Folding arms on a drone are held by upright 8 mm steel pins that pass through two 3 mm aluminium plates. This part lines each pin hole.

- Seat: an 11 mm reamed hole in the plate, entered from the plate's outer face (the datum). Nothing may stand proud of the inner face, where arm parts turn.
- Pin: 7.96 mm. Fixed pins have a 13 mm head that rests on this part.
- Two of the ten pins are ball lock pins, pulled and refitted by hand at each folding. Their grip is 55 mm, and the plates measure 52 mm over their outer faces. One of these parts sits at each end.
- Load: up to 2.4 kN sideways on the pin, varying in flight.
- Wet, with fertiliser and grit.
- 10,000 a year.

A steel pin working in a 3 mm aluminium edge would wear it oval. A flanged bush of 420 stainless spreads the load and takes the wear of the lock pins and their balls.

The bore is 8 mm and 4.2 mm long: 2,400 / (8 × 4.2) = 71 MPa. On the plate, the 11 mm spigot bears over 2.6 mm, behind its bevel, and lowers the pressure to 2,400 / (11 × 2.6) = 84 MPa, where a bare pin would give 100. The spigot is 0.03 mm oversize for a press fit and ends 0.1 mm short of the plate's inner face.

The lock pin sets the flange. Its 55 mm grip leaves 3 mm over the plates, so each flange may be 1.5 mm at most. I make it 1.3 mm, which leaves 0.4 mm for the balls to snap out. At 14 mm across it carries the whole 13 mm pin head.

All this is round, so it is turned and reamed from bar, with a bevelled nose to start the press.

The model, in CadQuery:

```python
"""Plate bush. Pressed into a plate from outside. The origin is the face under its flange."""

import cadquery as cq

PLATE_T = 3
PIN_D = 8
PIN_SEAT, PIN_FLANGE_D, PIN_FLANGE = 11, 14, 1.3
PLATE_BUSH_PROFILE = [(PIN_SEAT / 2 - 0.3, 0.1 - PLATE_T), (PIN_SEAT / 2 + 0.015, 0.4 - PLATE_T), (PIN_SEAT / 2 + 0.015, 0), (PIN_FLANGE_D / 2, 0), (PIN_FLANGE_D / 2, PIN_FLANGE)]
profile = [(PIN_D / 2, 0.1 - PLATE_T), *PLATE_BUSH_PROFILE, (PIN_D / 2, PIN_FLANGE)]

result = cq.Workplane("XZ").polyline(profile).close().revolve(360, (0, 0), (0, 1))
```
